Two steel side plates, each 3 thick, carry the shafts of a spring mechanism. They must stand 64 apart, with their bearing bores in line. Your part ties them together at four places, where both plates have a reamed hole of 7. M5 button screws come from outside.

Two of the places have a second job, and one design should serve all four. At one, the part is pressed through a reamed bore of 10 in a spring seat midway between the plates, and takes up to 1.3 kN across. At another, a brass hub with a bore of 10.1 turns on it by a few degrees. Indoors, greased; 8,000 a year.

The part has to set the distance, line up the plates and serve as an axle, so it is a round bar with a spigot at each end.

- The shoulders are 64 apart and set the plates' distance.
- The spigots, 6.97 in the holes of 7, bring the bearings into line. They are 2.5 long in 3 mm plate, so the screw head clamps the plate and not the spigot.
- The body is ground to 10.03: a light press fit in the spring seat, while the hub of 10.1 still turns on it. Square end edges would shave the seat's bore on the way in, so each end of the body has a chamfer of 0.3 and enters with 9.43.
- Each end is tapped M5, with the hole 12.5 deep.

With 1.3 kN in the middle, bending is at most 1,300 x 64 / 4 / 98 mm³ = 212 MPa, which drawn free-cutting steel bears. That steel also turns and taps quickly. Zinc plating keeps off rust.

CAD program (OpenSCAD, mm):

```openscad
// Frame spacer. Its spigots bring the two plates' bearings into line.

$fn = 96;

PRESS = 0.03;  // a made shaft over its hole
PLAY = 0.06;  // a running shaft under its hole
FRAME_GAP = 64;
SPIGOT_D = 7;  // the spacers' ends, in reamed holes
SPIGOT_L = 2.5;
edge = 0.3;
eps = 0.01;

// A stepped shaft along z. Spigots and body have chamfered ends; the body's lead it into the spring seat.
module shaft() {
    r = (SPIGOT_D - PLAY / 2) / 2;
    body_r = (10 + PRESS) / 2;
    top = FRAME_GAP + SPIGOT_L;
    rotate_extrude()
        polygon([
            [0, -SPIGOT_L],
            [r - edge, -SPIGOT_L],
            [r, -SPIGOT_L + edge],
            [r, 0],
            [body_r - edge, 0],
            [body_r, edge],
            [body_r, FRAME_GAP - edge],
            [body_r - edge, FRAME_GAP],
            [r, FRAME_GAP],
            [r, top - edge],
            [r - edge, top],
            [0, top]
        ]);
}

difference() {
    shaft();
    translate([0, 0, -SPIGOT_L - eps])
        cylinder(d = 5, h = SPIGOT_L + 10 + eps);
    translate([0, 0, FRAME_GAP - 10])
        cylinder(d = 5, h = 10 + SPIGOT_L + eps);
}
```
